Each jaw of a robot's pneumatic clamp needs a plate that ties its slides, its drive and its finger together. Datum: midway between the slides, x outward along the travel.

Above the plate:
- two rail carriages centred at y = ±66, each 44 mm wide, with M5 threads at ±18 in x and ±16 in y from its centre;
- two upright drive plates, 12 mm thick, centred at y = ±16, with M6 threads in their feet at x = 5 and 45.

Below it hangs a 20 mm thick finger on the centre line, with two M10 threads 34 mm apart, normally at x = 8 and 42. For smaller work it must also mount 34 mm further in.

The cylinder pushes with 980 N, 94 mm above the plate's upper face; the pads react about 86 mm below that face. Mass moves with the jaw and the robot. Two to a gripper, 3,000 a year.

Push and reaction lie 180 mm apart, so the plate passes a moment of 980 N x 0.18 m = 176 Nm to the carriages. Four M5 on each side of their centres share it: 176 Nm / 36 mm / 4 = 1.2 kN each.

A flat plate does the whole job, since every neighbour bolts to one of its two faces. I make it 12 mm thick in 6061-T6, light for a moving part, and laser cut the outline.

- It is 180 mm across, 2 mm past each carriage, and 108 mm along the travel in the middle, where drive plates and finger sit. Toward the carriages it narrows to 56 mm to save mass.
- Three 11 mm holes at x = -26, 8 and 42 give the finger both of its positions.
- All fifteen holes are drilled in a jig. The 5.5 mm ones are less than half the plate's thickness across, where a laser cuts poor holes.

The part in build123d (millimetres):

```python
"""Jaw saddle."""

from collections import namedtuple
from math import atan2, pi, radians, sqrt, tan
from build123d import *

STOCK = 4
LEAD_IN = 0.8
SEAL_SLOPE = tan(radians(30))
EDGE_BREAK = 0.4  # round the plates that a hand meets and that are too long to tumble
PITCH = {3: 0.5, 4: 0.7, 5: 0.8, 6: 1, 8: 1.25, 10: 1.5, 12: 1.75, 16: 2, 20: 1.5}
CLEARANCE = {3: 3.4, 4: 4.5, 5: 5.5, 6: 6.6, 8: 9, 10: 11, 12: 13.5, 16: 17.5}
Cut = namedtuple("Cut", "name kind on spots d depth cored lead", defaults=(0, 0))


def grid(xs, ys):
    return tuple((x, y) for x in xs for y in ys)


def corners(*points):
    """The circles of a polygon whose corners (x, y, r) are rounded."""
    spots = [Vector(p[0], p[1]) for p in points]
    if sum(a.cross(b).Z for a, b in zip(spots, spots[1:] + spots[:1])) < 0:
        return corners(*points[::-1])
    circles = []
    for k, point in enumerate(points):
        back, on = (spots[k - 1] - spots[k]).normalized(), (spots[(k + 1) % len(spots)] - spots[k]).normalized()
        r, turn = point[2] if len(point) > 2 else 0, on.cross(back).Z
        centre = spots[k] + (back + on) * (r / abs(turn)) if r else spots[k]
        circles.append((centre.X, centre.Y, r if turn > 0 else -r))
    return circles


def oblong(x0, x1, y0, y1, r=0):
    return corners((x0, y0, r), (x1, y0, r), (x1, y1, r), (x0, y1, r))


def belt(circles, inset=0):
    """The closed wire of an outline, moved inward by inset."""
    if len(circles) == 1:
        return Wire.make_circle(circles[0][2] - inset, Plane(origin=circles[0][:2]))
    normals, bends, edges = [], [], []
    for a, b in zip(circles, [*circles[1:], circles[0]]):
        way = Vector(b[0] - a[0], b[1] - a[1])
        lean = (a[2] - b[2]) / way.length
        normals.append((way * lean + Vector(way.Y, -way.X) * (sqrt(1 - lean**2) if abs(lean) < 1 - 1e-9 else 0)).normalized())
    for k, (x, y, r) in enumerate(circles):
        first, last, centre, radius = normals[k - 1], normals[k], Vector(x, y), r - inset
        if inset and (radius <= 0 <= r or r < 0 <= radius):
            least = (r > 0) - (r < 0)
            centre, radius = centre + (first + last) * ((radius - least) / (1 + first.dot(last))), least
        sweep = atan2(first.cross(last).Z, first.dot(last)) % (2 * pi if r >= 0 else -2 * pi)
        bends.append([centre + n * radius for n in (first, first.rotate(Axis.Z, sweep * 90 / pi), last)])
    for bend, following in zip(bends, [*bends[1:], bends[0]]):
        if (bend[2] - bend[0]).length > 1e-5:
            edges.append(Edge.make_three_point_arc(*bend))
        if (following[0] - bend[2]).length > 1e-5:
            edges.append(Edge.make_line(bend[2], following[0]))
    return Wire(edges)


def prism(circles, z0, z1, on=Plane.XY, inset=0):
    return Solid.extrude(on.offset(z0) * Face(belt(circles, inset)), on.z_dir * (z1 - z0))


def turned(profile, on=Plane.XY, angle=360):
    """A solid of revolution from corners (radius, z, rounding)."""
    return on * Solid.revolve(Plane.XZ * Face(belt(corners(*profile))), angle, Axis.Z)


def each(spots, solid, on=Plane.XY):
    return [on.location * Pos(*spot) * solid for spot in spots]


def drilled_depth(cut):
    """How far the drill's full diameter goes before a tap or reamer."""
    return cut.depth + {"tap": 3 * PITCH.get(cut.d, 0), "ream": 2}.get(cut.kind, 0)


def drill_size(cut):
    return round(cut.d - {"tap": PITCH.get(cut.d, 0), "ream": 0.2}.get(cut.kind, 0) + 0.001, 1)


def lead_in(cut):
    """Length and slope of a seat's chamfer."""
    return (cut.lead, SEAL_SLOPE) if cut.lead else (LEAD_IN, 1)


def removed(cut):
    """The metal that a machined feature takes away."""
    r, top, floor = cut.d / 2, STOCK + 2, -cut.depth
    if cut.kind == "face":
        return [prism(cut.spots, 0, top, cut.on, -2)]
    if cut.kind == "rebate":
        (x0, shoulder), (x1, edge) = cut.spots
        return [prism(oblong(x0 - 1, x1 + 1, shoulder, edge + 1), 0, top, cut.on)]
    if cut.kind == "slot":
        return [prism([(*spot, r) for spot in cut.spots], floor, 0.5, cut.on)]
    if cut.kind == "seat":
        length, slope = lead_in(cut)
        profile = [(0, floor), (r, floor), (r, -length), (r + (length + 0.2) * slope, 0.2), (0, 0.2)]
    elif cut.kind in ("bore", "spot"):
        profile = [(0, floor), (r, floor), (r, top), (0, top)]
    else:
        core, deep = drill_size(cut) / 2, -drilled_depth(cut)
        step = [(core, floor), (r, floor)] if core < r else []
        profile = [(0, deep - core * tan(radians(20))), (core, deep), *step, (r, 0.5), (0, 0.5)]
    return each(cut.spots, turned(profile), cut.on)


def machined(solid, cuts):
    for kinds in (("face", "rebate"), ("seat", "bore", "spot"), ("drill", "tap", "ream", "slot")):
        if tools := [tool for cut in cuts if cut.kind in kinds for tool in removed(cut)]:
            solid = solid.cut(*tools)
    return solid


PLATE_THICK = 12
RAIL_Y = 66
CARRIAGE = (78, 44, 30)
CARRIAGE_SCREWS = grid([-18, 18], [-16, 16])
JAW_GAP = 20
JAW_SCREWS = (5, 45)
FINGER_SCREWS = (8, 42)
FINGER_INNER_HOLE = 2 * FINGER_SCREWS[0] - FINGER_SCREWS[1]


def plate(outline, thick, drilled=(), windows=(), cuts=(), broken=False):
    """A flat piece on z = 0. drilled: pairs of spots and a diameter; broken: its outline is chamfered on both faces."""
    with BuildPart() as part:
        with BuildSketch():
            add(Face(belt(outline)))
            for spots, d in drilled:
                with Locations(*spots):
                    Circle(d / 2, mode=Mode.SUBTRACT)
            for window in windows:
                add(Face(belt(window)), mode=Mode.SUBTRACT)
        extrude(amount=thick)
        if broken:
            chamfer([edge for face in part.faces().filter_by(Plane.XY) for edge in face.outer_wire().edges()], EDGE_BREAK)
        add(machined(part.part, cuts), mode=Mode.REPLACE)
    return part.part


def shifted(spots, by):
    return tuple((x + by[0], y + by[1]) for x, y in spots)


SADDLE_HOLES = [Cut("screws", "drill", Plane.XY.offset(PLATE_THICK), spots, CLEARANCE[d], PLATE_THICK + 1) for spots, d in (
    (shifted(CARRIAGE_SCREWS, (0, -RAIL_Y)) + shifted(CARRIAGE_SCREWS, (0, RAIL_Y)), 5),
    (grid(JAW_SCREWS, [-(JAW_GAP + PLATE_THICK) / 2, (JAW_GAP + PLATE_THICK) / 2]), 6), (grid([FINGER_INNER_HOLE, *FINGER_SCREWS], [0]), 10))]

half = RAIL_Y + CARRIAGE[1] / 2 + 2

result = plate(corners((-28, -half, 4), (28, -half, 4), (62, -30, 10), (62, 30, 10), (28, half, 4), (-28, half, 4), (-46, 20, 10), (-46, -20, 10)),
             PLATE_THICK, cuts=SADDLE_HOLES)
```
